The shoulder of a robot arm is a cast barrel of 148 mm outside diameter with a leg at right angles. The barrel's back is open for wiring and needs a removable cover that continues its outside. The datum is where the two axes cross: x runs along the barrel toward its output, z along the leg.

- Seen from the side, the casting ends on an arc through (x, z) = (−4, −74), (−52, 0) and (−83, 74), with the scatter of a raw casting.
- Two lugs at y = ±66, z = 0 have faces at x = −48 and M3 threads 8 deep.
- Cables reach back to x = −48 within 50 mm of the axis.
- Dust must stay out; the surface is wiped clean.
- Load: a hand's push.
- 120 a year, removed for service.

The curved edge and hollow form would need a costly mould for 120 covers a year, so the cap is printed in PA12 and painted. Its wall is 2.5 mm.

The cast edge scatters, so the cap stops 1.2 mm short of it. Foam tape, 1.8 mm thick when free, closes that gap and keeps dust out as long as the casting is at most 0.3 mm short: the gap is then 1.5 mm and still squeezes the tape. A raw casting of this size can be short by 1 mm; the gap is then 2.2 mm, and 0.4 mm of it stays open. So the bare cap is first screwed on and the gap gauged: where it is wider than 1.5 mm, soft foam tape 3 mm thick must go on instead. A casting that is 1 mm too long leaves a gap of only 0.2 mm, and the tape would hold the cap off its lugs: where the gap is under 0.9 mm, half the tape's thickness, the cap's edge must be sanded back until it is 1.2 mm.

The back lies at x = −97 on the axis and leans 4°. Beside the leg, where the casting reaches farthest back, that leaves a rim about 18 mm deep. The back edge is rounded by 10 mm. The cables have over 40 mm to spare.

Two tubes inside run from the back to the lugs. Each has a 6.4 mm bore for the head of an M3 screw and ends in a 3 mm floor on the lug, so an M3 × 10 has 7 mm in the thread. The screws go in straight from behind.

The model, in CadQuery:

```python
"""Shoulder cap."""

import math
import cadquery as cq

CAP_WALL = 2.5
CLEAR = {3: 3.4}

BARREL = 148
BLEND = 10
BACK = 97  # how far the black cap reaches
SEAM = (-4, -52, -83)  # x of the casting's edge: opposite the leg, on the axis, beside the leg
LUG = (SEAM[1] + 4, BARREL / 2 - 8)
CAP_TILT = 4
LUG_D = 10
CAP_GAP = 1.2


def rods(x, d, depth):
    """Two rods at the lugs, from x toward the back."""
    y = LUG[1]
    return cq.Workplane("YZ", origin=(x, 0, 0)).pushPoints([(y, 0), (-y, 0)]).circle(d / 2).extrude(-depth)


def barrel_body(wall=0):
    """The barrel with its tilted, rounded back."""
    tilt = math.radians(CAP_TILT)
    back = cq.Plane(origin=(wall - BACK, 0, 0), xDir=(0, 1, 0), normal=(math.cos(tilt), 0, math.sin(tilt)))
    ahead = cq.Workplane(back).rect(3 * BARREL, 3 * BARREL).extrude(2 * BARREL)
    return (
        cq.Workplane("YZ")
        .circle(BARREL / 2 - wall)
        .extrude(-BARREL)
        .intersect(ahead)
        .faces("<X")
        .edges()
        .fillet(BLEND - wall)
    )


def cap_side(gap=0):
    """All that lies on the cap's side of its curved seam."""
    r = BARREL / 2
    return (
        cq.Workplane("XZ")
        .moveTo(SEAM[0] - gap, -r)
        .threePointArc((SEAM[1] - gap, 0), (SEAM[2] - gap, r))
        .lineTo(SEAM[2] - gap - 3, r + 15)
        .lineTo(-2 * r, r + 15)
        .lineTo(-2 * r, -r - 15)
        .lineTo(SEAM[0] - gap + 12, -r - 15)
        .close()
        .extrude(r + 15, both=True)
    )


def make_housing_cap():
    x = LUG[0]
    cap = barrel_body().cut(barrel_body(CAP_WALL)).intersect(cap_side(CAP_GAP))
    # two wells for its screws
    wells = rods(x, LUG_D - 0.8, BACK).intersect(barrel_body(1))
    return (
        cap.union(wells)
        .cut(rods(x, CLEAR[3], 4))
        .cut(rods(x - 3, 6.4, BACK))
    )


result = make_housing_cap()
```
